On a boring rig, the hydraulic valve block stands against the inner face of a 15 mm steel side plate. Two M10 screws come through the side plate from outside into the block. A piece is needed under their heads.

- Datum: the middle of the block, which is 95 mm wide. The screws sit 32 mm to the left and 5 mm to the right of it, 39 mm below the side plate's top edge.
- The block's M10 threads are 20 mm deep.
- Transport holes in the side plate begin 72 mm below the screws and must stay free.
- The operator stands here, so nothing may catch clothing.
- Pushing a valve lever with 200 N can load both screws together with up to 4.3 kN.
- Five are needed a year, for wet surroundings.

Flush heads settle this part. It is a plate of 100 x 60 x 8 mm, a little wider than the valve block, and it takes the countersinks, so the side plate needs only plain holes. Its width hardly spreads the screws' force: 8 mm of steel passes that on within about 15 mm of each screw's axis, and the 15 mm side plate bears it there.

The holes are 11 mm and countersunk at 90 degrees to 22.4 mm for M10 countersunk screws. The sink is 5.7 mm deep, so 2.3 mm of straight hole remain and the heads lie flush. An M10 x 40 screw passes 8 + 15 mm of plate and has 17 mm left for the block's 20 mm thread, so it cannot bottom.

The holes lie off-centre because the block's threads do. The plate's lower edge stays 34 mm clear of the transport holes, and its corners are rounded to 4 mm. It is laser-cut from S355, drilled, countersunk, chamfered and painted.

The outer face stands 8 mm out from the side plate, where square edges could catch a sleeve. They therefore have a 2 mm chamfer all round, which leaves 4.8 mm of flat face beside the countersink nearest to an edge.

CAD program (build123d, mm):

```python
"""Clamp plate, seen from outside: x runs right, y up and z out of the side plate.

The origin lies 12 mm right of the block's middle and 125 mm below the side plate's top edge, on its outer face.
"""

from build123d import *

CLEAR = {6: 6.6, 8: 9, 10: 11, 12: 13.5, 16: 17.5, 20: 22}  # ISO 273 medium clearance holes
SUNK_HEAD = {6: (13.44, 4), 10: (22.4, 6)}  # ISO 10642: head, key
SIDE_HOLES = (-81, -44, -7)
SIDE_HOLE_Z = 86
MANIFOLD_X = -12
CLAMP_W, CLAMP_H, CLAMP_T, CLAMP_Z = 100, 60, 8, 78
CLAMP_EDGE = 2  # chamfer round the outer face, so that it catches no sleeve

with BuildPart() as plate:
    with BuildSketch():
        with Locations((MANIFOLD_X, CLAMP_Z)):
            RectangleRounded(CLAMP_W, CLAMP_H, 4)
    extrude(amount=CLAMP_T)
    chamfer(plate.edges().group_by(Axis.Z)[-1], CLAMP_EDGE)
    with Locations(*[(x, SIDE_HOLE_Z, CLAMP_T) for x in SIDE_HOLES[1:]]):
        CounterSinkHole(CLEAR[10] / 2, SUNK_HEAD[10][0] / 2, counter_sink_angle=90)

result = plate.part
```
